Needed: the free end of a robot vacuum's brush roller. It carries the roller's bearing and keeps the brush strips from sliding out of their slots.

- Datum: roller axis; 0 at the bearing's outer face, positive into the roller.
- Bearing 688: 8 × 16 × 5 mm, from 0 to 5. The inner ring, 10.6 mm outside, sits on a fixed stub.
- Roller core: ABS tube, 23 mm outside, 13 mm bore, end face at 6.5. Four slots open in that face between radius 8.1 and 11.5.
- A fixed hair shield, inner radius 11.2, surrounds the end from the outside up to 2.5.
- 1,100 rpm; up to 10 N across the axis when the roller jams.
- Hair and grit. 60,000 a year.

Three neighbours share one axis, so the piece is a plain turned shape, moulded in ABS to bond with the core.

The bearing seat is 15.96 mm for a 16 mm ring, a light press, with a flared mouth to start it. The ring lands on a shoulder that stays outside radius 6.5. The inner ring ends at 5.3, so it never touches the turning part.

Round the bearing the sleeve is 10.1 mm in radius. It runs inside the hair shield with 1.1 mm of air and leaves about 2 mm of wall against the press fit.

From 5 to 6.5 a flange of the core's full 23 mm closes the four slots and traps the strips. Behind it a spigot enters the bore by 3.5 mm with 0.03 mm of play per side. It centres the bearing on the core, and adhesive on the flange and spigot holds it.

The part in CadQuery (millimetres):

```python
"""Roller end."""

import cadquery as cq

CORE_R, CORE_BORE, CORE_X, ROLLER_END_X = 11.5, 13, (-70.5, 67.5), (71.2, -77)


def make_roller_end():
    """Closes the slots at the free end, and seats a ball bearing 688."""
    face, spigot = CORE_X[0] - ROLLER_END_X[1], CORE_BORE / 2 - 0.03
    profile = [
        (8.4, 0), (10.1, 0), (10.2, 5), (CORE_R, 5), (CORE_R, face), (spigot, face),
        (spigot, face + 2.7), (spigot - 0.3, face + 3.5), (4.8, face + 3.5), (4.7, 5.5),
        (6.5, 5.5), (6.8, 5), (7.98, 5), (7.98, 2.1), (8.02, 0.5),
    ]
    return cq.Workplane("XZ").polyline(profile).close().revolve(360, (0, 0), (0, 1))


result = make_roller_end()
```
